- Holds the hem of a knitted glass nest under the mouth of a flask heater, so that a pull or twist on the nest reaches the shell.
- Datum: central axis and lower edge of the shell's lip, radius 60.5 to 61.3 mm.
- Three M3 studs point down at radius 68.5, 120° apart. Their spacers, 5 mm in diameter, end 0.8 mm below the lip's edge; nuts with 6.2 mm washers tighten from below.
- The hem is 1 mm thick, lies flat under the lip and turns up outside it, to radius 65.5. The lip must nip it all round. The sewing room uses 0.8 mm glass twine.
- Below the hem the nest's radius is 57 at most; this part slips over it.
- Wool lies below and, from radius 72.5, round it.
- A heating cord, estimated at 550 °C, ends 10 mm below the lip. Spills soak the area.
- Quantity: 6,000 a year.

A flat ring does this job, with the hem laced to it and the lip pressing from above. It is 0.6 mm stainless 304: wet wool and a hot cord lie close by, and bare stainless has no coating to burn or chafe. One compound die cuts the bore, holes and outline in a stroke, with the burr on the side away from the hem.

The bore is 119 mm. It passes over the nest with 2.5 mm to spare all round, yet reaches 1 mm inside the lip, so the whole edge of the lip bears on hem and ring. 

Twenty-four 2 mm sewing holes lie at 62.5 mm radius, about 16 mm apart. That puts the twine 0.8 mm outside the lip at the holes and about 0.3 mm outside it at the middle of each straight stitch, just clear of the steel edge. The web between these holes and the bore is 2 mm, over three sheet thicknesses, which suits the die.

The 145 mm outside gives the studs' washers a full seat.

The model, in CadQuery:

```python
"""Retainer. Its underside is at z = 0, 1.4 mm below the edge of the shell's lip."""

import cadquery as cq

CLEAR_D = 3.4
BULB_R = 52.5
CLOTH = 1
STITCH_DEEP = 2
RETAINER_BORE_R = 59.5
RETAINER_T = 0.6
HANGER_R = 68.5
HANGERS = 3
SEWING_HOLES = 24
SEWING_D = 2
SEWING_R = 62.5
CORD_D = 3
CORD_R = BULB_R + STITCH_DEEP + CLOTH + CORD_D / 2
CUP_R = CORD_R + CORD_D / 2
CUP_T = 4
BLANKET = 10
PAD_R = CUP_R + CUP_T

ring = (
    cq.Workplane("XY")
    .circle(PAD_R + BLANKET)
    .circle(RETAINER_BORE_R)
    .polarArray(HANGER_R, 0, 360, HANGERS)
    .circle(CLEAR_D / 2)
    .polarArray(SEWING_R, 180 / SEWING_HOLES, 360, SEWING_HOLES)
    .circle(SEWING_D / 2)
    .extrude(RETAINER_T)
)

result = ring
```
